Under the swivelling fork of a light castor, a row of loose balls must be held up from below. Heights count from the top of the king pin's head, on which this part rests.

- Balls: twenty of 2 mm on a 13.6 mm circle, greased. Their undersides lie 0.09 mm above the datum.
- Fork: it turns above the balls with 0.25 mm of end play. At the top of that play its underside is 2.34 mm above the datum over the ball circle, and comes down to 1.5 mm at 18 mm diameter.
- King pin: 6 mm shank, 8 mm head.
- Load: the trailing roller tips the fork and puts about 1 N on the balls at one side.
- A 25 mm roller swings all round below. Its axis is 14 mm from the swivel axis and 12.3 mm below the datum, and it must not touch.
- The balls must not escape, in use or while the castor is turned over.
- One per castor, 50,000 a year.

Loose balls on a flat washer would wander off their circle, so the washer gets a ring-shaped trough. Its bottom follows the 13.6 mm ball circle with a bend wider than the balls, so they roll and do not wedge.

With 1 N on the row, soft DC01 sheet serves as a raceway. The part is 1 mm thick, blanked, pressed in one stroke, pierced and zinc plated.

The outside diameter stops at 18 mm. That is enough for the trough's outer flank to rise again and hold the balls in, while the roller still passes by about 0.6 mm. The flat centre rests on the king pin's head, and its 6.1 mm hole keeps the trough centred on the shank.

The part in FreeCAD (millimetres):

```python
"""Castor retainer. z = 0 is the top of the castor's plate; the top of the king pin's head, on which this part rests, is at z = -6.74."""

import math
import FreeCAD as App
import Part
from FreeCAD import Vector

CASTOR_T = 1
PLATE_W = 32
BALL_D = 3
RACE_R = 9.3
BALL_Z = -2.7
LOWER_BALL_D = 2
LOWER_RACE_R = 6.8
RACE_BEND = 2.1
CROWN_TOP = BALL_Z - BALL_D / 2 - 0.02
CROWN_STEP = 2 * RACE_BEND - math.sqrt(4 * RACE_BEND ** 2 - (RACE_R - LOWER_RACE_R) ** 2)  # step in the fork's crown, of two opposite bends: 3 mm balls run on top of the fork outside it, the 2 mm balls under the fork inside it
FORK_R = 13
RETAINER_R, RETAINER_FLANK, RETAINER_SAG = 9, 2.2, 1.2
SWIVEL_PLAY = 0.25  # end play, so that riveting never clamps the balls between the pressed races
LOWER_BALL_Z = CROWN_TOP + CROWN_STEP - CASTOR_T - SWIVEL_PLAY - LOWER_BALL_D / 2
RETAINER_TOP = LOWER_BALL_Z - LOWER_BALL_D / 2 + RETAINER_SAG - RACE_BEND * (math.hypot(1, RETAINER_SAG / RETAINER_FLANK) - 1)
KING_D = 6


def pressed_ring(mid_line):
    """Sheet of even thickness, turned about z along a mid-line whose corners are bends."""
    points = [Vector(x, 0, z) for x, z in mid_line]
    normals = [Vector(p.z - q.z, 0, q.x - p.x).normalize() for p, q in zip(points, points[1:])]
    sides = []
    for offset in (CASTOR_T / 2, -CASTOR_T / 2):
        side = []
        start = points[0] + normals[0] * offset
        for corner, n, m in zip(points[1:], normals, normals[1:]):
            turn = 1 if m.x > n.x else -1  # 1 where the line bends down, -1 where it bends up
            centre = corner - (n + m) * (turn * RACE_BEND / (1 + n.dot(m)))
            radius = turn * RACE_BEND + offset
            bend_start = centre + n * radius
            bend_mid = centre + (n + m).normalize() * radius
            bend_end = centre + m * radius
            side.append(Part.LineSegment(start, bend_start).toShape())
            side.append(Part.Arc(bend_start, bend_mid, bend_end).toShape())
            start = bend_end
        side.append(Part.LineSegment(start, points[-1] + normals[-1] * offset).toShape())
        sides.append(side)
    top, bottom = sides
    inner_end, outer_end = [
        Part.LineSegment(point + n * (CASTOR_T / 2), point - n * (CASTOR_T / 2)).toShape()
        for point, n in ((points[0], normals[0]), (points[-1], normals[-1]))
    ]
    profile = Part.Face(Part.Wire(top + [outer_end] + bottom[::-1] + [inner_end]))
    return profile.revolve(Vector(0, 0, 0), Vector(0, 0, 1), 360)


def retainer_form(reach):
    """A washer with the trough that the lower balls run in."""
    mid = RETAINER_TOP - CASTOR_T / 2
    return pressed_ring([(0, mid), (LOWER_RACE_R - RETAINER_FLANK, mid), (LOWER_RACE_R, mid - RETAINER_SAG), (LOWER_RACE_R + RETAINER_FLANK, mid), (reach, mid)])


blank = Part.makeCylinder(RETAINER_R, FORK_R, Vector(0, 0, -FORK_R))
bore = Part.makeCylinder(KING_D / 2 + 0.05, FORK_R, Vector(0, 0, -FORK_R))
retainer = retainer_form(PLATE_W).common(blank.cut(bore))

result = retainer
Part.show(result)
```
